Two of a camera quadcopter's four rotors turn anticlockwise, seen from above. Each has two of these blades, which swing back when they hit something and fling out again as the rotor spins. That makes 800,000 a year.
- Datum: rotor axis, with z = 0 on the hub plate that carries the blades.
- Hinge pin: 3 mm across, 5.5 mm from the axis. The gap between plate and cap is 2 mm. The blade must turn freely through 90° either way.
- Each rotor hovers with 0.29 N at 7,500 rpm, which draws air down at about 3.7 m/s. The blades must stand 0.6 N of lift per rotor, and 9,500 rpm.
- Sweep radius: 58 mm at most. Stay between z −3.6 and 4.
- Users are beginners, so expect strikes on furniture and fingers.

Strikes decide the material: polypropylene bends where a stiffer plastic would snap. The blade is injection moulded.

The tip runs at 53 mm radius. Air comes down at 3.7 m/s, while the blade moves at 12.6 m/s at 16 mm and 41.6 m/s at the tip. The flow therefore meets it at about 16° and 5°. The blade twists to suit, from about 20° near the root to 10° at the tip, and narrows from 12.6 to 5.8 mm.

Thickness falls from 1.2 to 0.85 mm. The nose is round, and a bevel takes the trailing edge down to 0.3 mm.

The eye has a 3.2 mm bore and 0.06 mm of clearance above and below, so it swings freely. A blade of about 0.4 g, centred near 25 mm, pulls with some 10 N at 9,500 rpm. The eye's two 1 mm walls carry that at about 3 MPa.

The part in CadQuery (millimetres):

```python
"""Blade B. Turns anticlockwise. Drawn about its pin, with the rotor's axis at x = -5.5 and the hub plate at z = 6.4."""

import cadquery as cq

ROOT_Z = 6.4
CAP_Z = 8.4
CAP_TOP = 10.4
BLADE_PIN_X = 5.5
BLADE_PIN_D = 3
BLADE_PLAY = 0.2
BLADE_END_PLAY = 0.06
ROOT_R, ROOT_TIP = 2.6, 15.8
BLADE_EDGE = 0.75  # the least that the melt fills, at the round nose and where the trailing edge's bevel begins
BLADE_BEVEL, BLADE_TAIL, BLADE_CORNER = 1.5, 0.3, 1.8  # the bevel's width and the land that it leaves; radius at the tip
BLADE_ROWS = [(9.6, -3.4, 7.5, 2.9, 5.9, 1.2, 0.2), (12, -5.8, 7.9, 4.7, 4.2, 1.2, 0.4), (16, -6.9, 8.1, 5.7, 3.4, 1.2, 0.5), (21, -6.6, 7.9, 5.6, 3.5, 1.1, 0.5),
              (31, -5, 7.3, 5, 4.1, 1, 0.4), (41, -3.7, 6.7, 4.5, 4.7, 0.9, 0.3), (50, -2.5, 6.3, 4.1, 5.1, 0.9, 0.3), (53, -2, 6.2, 3.8, 5.2, 0.85, 0.2)]


def row_at(rows, s):
    """The row at s, on curves that pass through the given rows and never overshoot them."""
    k = min(max(sum(r[0] <= s for r in rows) - 1, 0), len(rows) - 2)
    rates = [[(b - a) / (q[0] - p[0]) for a, b in zip(p, q)] for p, q in zip(rows, rows[1:])]
    slopes = [rates[0], *([2 * a * b / (a + b) if a * b > 0 else 0 for a, b in zip(p, q)] for p, q in zip(rates, rates[1:])), rates[-1]]
    h = rows[k + 1][0] - rows[k][0]
    t = (s - rows[k][0]) / h
    return [(1 + 2 * t) * (1 - t) ** 2 * a + t * (1 - t) ** 2 * h * p + t * t * (3 - 2 * t) * b + t * t * (t - 1) * h * q
            for a, b, p, q in zip(rows[k], rows[k + 1], slopes[k], slopes[k + 1])]


def blade_stations(count=16):
    """Rows along a blade, closer together near its root, with x measured from its pin."""
    r0, r1 = BLADE_ROWS[0][0], BLADE_ROWS[-1][0]
    rows = [row_at(BLADE_ROWS, r0 + (r1 - r0) * (k / (count - 1)) ** 1.4) for k in range(count)]
    return [(r - BLADE_PIN_X, *rest) for r, *rest in rows]


def camber_line(row, lift):
    """Bezier points of the blade's back (lift 1), face (-1) or middle (0) at a station."""
    x, y0, z0, y1, z1, thickness, camber = row
    edge = lift * BLADE_EDGE / 2
    middle = z0 + 0.4 * (z1 - z0) + 2 * camber + lift * thickness - edge
    return [cq.Vector(x, y0, z0 + edge), cq.Vector(x, y0 + 0.4 * (y1 - y0), middle), cq.Vector(x, y1, z1 + edge)]


def make_blade_a():
    """Turns clockwise, seen from above; drawn about its pin."""
    sections = []
    for row in blade_stations():
        (lead, _, trail), land = camber_line(row, 0), cq.Vector(0, 0, BLADE_TAIL / 2)
        curves = [cq.Edge.makeBezier(camber_line(row, lift)) for lift in (1, -1)]
        back, face = (c.trim(0, c.paramAt(1 - BLADE_BEVEL / (trail - lead).Length)) for c in curves)
        nose = cq.Edge.makeBezier([face.startPoint(), lead - cq.Vector(0, BLADE_EDGE, 0), back.startPoint()])
        tail = [back.endPoint(), trail + land, trail - land, face.endPoint()]
        sections.append(cq.Wire.assembleEdges([nose, back, *(cq.Edge.makeLine(a, b) for a, b in zip(tail, tail[1:])), face]))

    low, top, start, tip = ROOT_Z + BLADE_END_PLAY, CAP_Z - BLADE_END_PLAY, BLADE_ROWS[0][0] - BLADE_PIN_X, ROOT_TIP - BLADE_PIN_X
    root = (
        cq.Workplane("XY", origin=(0, 0, 4))
        .moveTo(0, -ROOT_R)
        .lineTo(start, -ROOT_R)
        .bezier([(start, -ROOT_R), (tip - 1.5, -ROOT_R), (tip, -1.2), (tip, 0)])
        .bezier([(tip, 0), (tip, 1.2), (tip - 1.5, ROOT_R), (start, ROOT_R)])
        .lineTo(0, ROOT_R)
        .threePointArc((-ROOT_R, 0), (0, -ROOT_R))
        .close()
        .extrude(top - 4)
        .faces(">Z")
        .edges()
        .chamfer(0.3)
    )
    below = cq.Workplane("XY").box(start - 0.3 + 5, 10, low - 3, centered=False).translate((-5, -5, 3))
    pitch = (
        cq.Workplane("YZ", origin=(start - 0.3, 0, 0))
        .polyline([(-5, 7.5), (5, 4.7), (5, 3), (-5, 3)])
        .close()
        .extrude(tip + 1 - (start - 0.3))
    )  # follows the blade's pitch
    root = root.cut(below).cut(pitch)

    end, lead, trail = BLADE_ROWS[-1][0] - BLADE_PIN_X - 0.05, BLADE_ROWS[-1][1] - 0.5, BLADE_ROWS[-1][3] + 0.1
    outline = (
        cq.Workplane("XY")
        .polyline([(0, lead - 14), (end, lead), (end, trail), (0, trail + 10)])
        .close()
        .extrude(CAP_TOP)
        .edges("|Z and >X")
        .fillet(BLADE_CORNER)
    )
    pin = cq.Workplane("XY", origin=(0, 0, 4)).circle((BLADE_PIN_D + BLADE_PLAY) / 2).extrude(CAP_Z - 4)
    return cq.Workplane(obj=cq.Solid.makeLoft(sections)).intersect(outline).union(root).cut(pin)


result = make_blade_a().mirror("XZ")
```
